This sleeve locks a cable's aramid yarn (0.75 mm² loose) onto a brass post against a 50 N pull, and gives the cable's outer layers something to hold. Taking the plug body's rear face as datum, the post stands out 4.3 mm and is 2.6 mm across, with three grooves 0.5 mm wide and 0.125 mm deep that start at 1.3, 2.3 and 3.3 mm; the 2.0 mm jacket ends at 5.5 mm. A heat-shrink tube, 3.2 mm before shrinking, goes over the sleeve's rear, and an elastic boot with a 3.9 mm mouth and a 3.2 mm bore, straight to 9.0 mm, is pushed over everything. Production needs 600,000 a year.

The sleeve must flow onto the yarn without cracking, so I choose ductile aluminium 6061-T4, turned from bar. It starts round, 3.6 mm outside with a 2.85 mm bore, which leaves 1.07 mm² round the post for the loose yarn.

A hexagonal die closes it to 3.25 mm across flats. The yarn is packed to 0.04 mm, or 0.33 mm² on the post's lands, and the wall is pressed into the grooves. Only a pull test can prove the grip at 50 N.

Behind the post the sleeve steps down to a neck of 2.8 mm with a 2.15 mm bore, which takes 3 mm of the jacket. A 3.0 mm bead at its end keeps the shrunk tube from slipping off. The shoulder has a 0.3 mm chamfer so that the boot rides over it. The sleeve is 8.0 mm long and starts 0.5 mm behind the body.

CAD program (FreeCAD, mm):

```python
"""Crimp sleeve. The crimp closes it onto the yarn and presses its wall into the post's grooves.

x runs along the plug's axis toward the cable; the plug body's rear face is at x = 19.7.
"""

import math

import FreeCAD as App
import Part
from FreeCAD import Vector

POST_END = 24.0
POST_D = 2.6
GROOVE_D, GROOVE_W, GROOVE_PITCH, GROOVES = 2.35, 0.5, 1.0, 3
YARN_T = 0.04  # the crimp packs the yarn solid, to under half of its loose section
SLEEVE_X, SLEEVE_FLOOR, SHOULDER_X, SLEEVE_END, SLEEVE_CHAMFER = 20.2, 24.6, 25.2, 28.2, 0.3
SLEEVE_D, SLEEVE_BORE, CRIMP_AF, SPOUT_D, SPOUT_BORE, BEAD_D, BEAD_L = 3.6, 2.85, 3.25, 2.8, 2.15, 3.0, 1.0
BEAD_X = SLEEVE_END - BEAD_L
GROOVE_XS = [POST_END - GROOVE_PITCH * (k + 1) for k in reversed(range(GROOVES))]


def turned(*points):
    """An outline of (x, diameter) points, revolved about the plug's axis."""
    outline = [Vector(x, d / 2, 0) for x, d in points]
    face = Part.Face(Part.makePolygon(outline + outline[:1]))
    return face.revolve(Vector(0, 0, 0), Vector(1, 0, 0), 360)


def over_grooves(t):
    """The post's outline along the grooves that bite the yarn, or that of a layer t thick on it."""
    land, floor = POST_D + 2 * t, GROOVE_D + 2 * t
    return [point for x in GROOVE_XS for point in ((x + t, land), (x + t, floor), (x + GROOVE_W - t, floor), (x + GROOVE_W - t, land))]


crimped = True

bore, ridges = (POST_D + 2 * YARN_T, over_grooves(YARN_T)) if crimped else (SLEEVE_BORE, [])
sleeve = turned((SLEEVE_X, bore), (SLEEVE_X, SLEEVE_D), (SHOULDER_X - SLEEVE_CHAMFER, SLEEVE_D), (SHOULDER_X, SLEEVE_D - 2 * SLEEVE_CHAMFER),
                (SHOULDER_X, SPOUT_D), (BEAD_X, SPOUT_D), (BEAD_X, BEAD_D), (SLEEVE_END, BEAD_D), (SLEEVE_END, SPOUT_BORE),
                (SLEEVE_FLOOR, SPOUT_BORE), (SLEEVE_FLOOR, bore), *reversed(ridges))
if crimped:
    corner_r = CRIMP_AF / 2 / math.cos(math.pi / 6)
    hexagon = [Vector(SLEEVE_X, corner_r * math.cos(k * math.pi / 3), corner_r * math.sin(k * math.pi / 3)) for k in range(6)]
    length = SLEEVE_FLOOR - SLEEVE_X
    core = Part.Face(Part.makePolygon(hexagon + hexagon[:1])).extrude(Vector(length, 0, 0))
    around = Part.makeCylinder(SLEEVE_D, length, Vector(SLEEVE_X, 0, 0), Vector(1, 0, 0))
    sleeve = sleeve.cut(around.cut(core)).removeSplitter()

result = sleeve
Part.show(result)
```
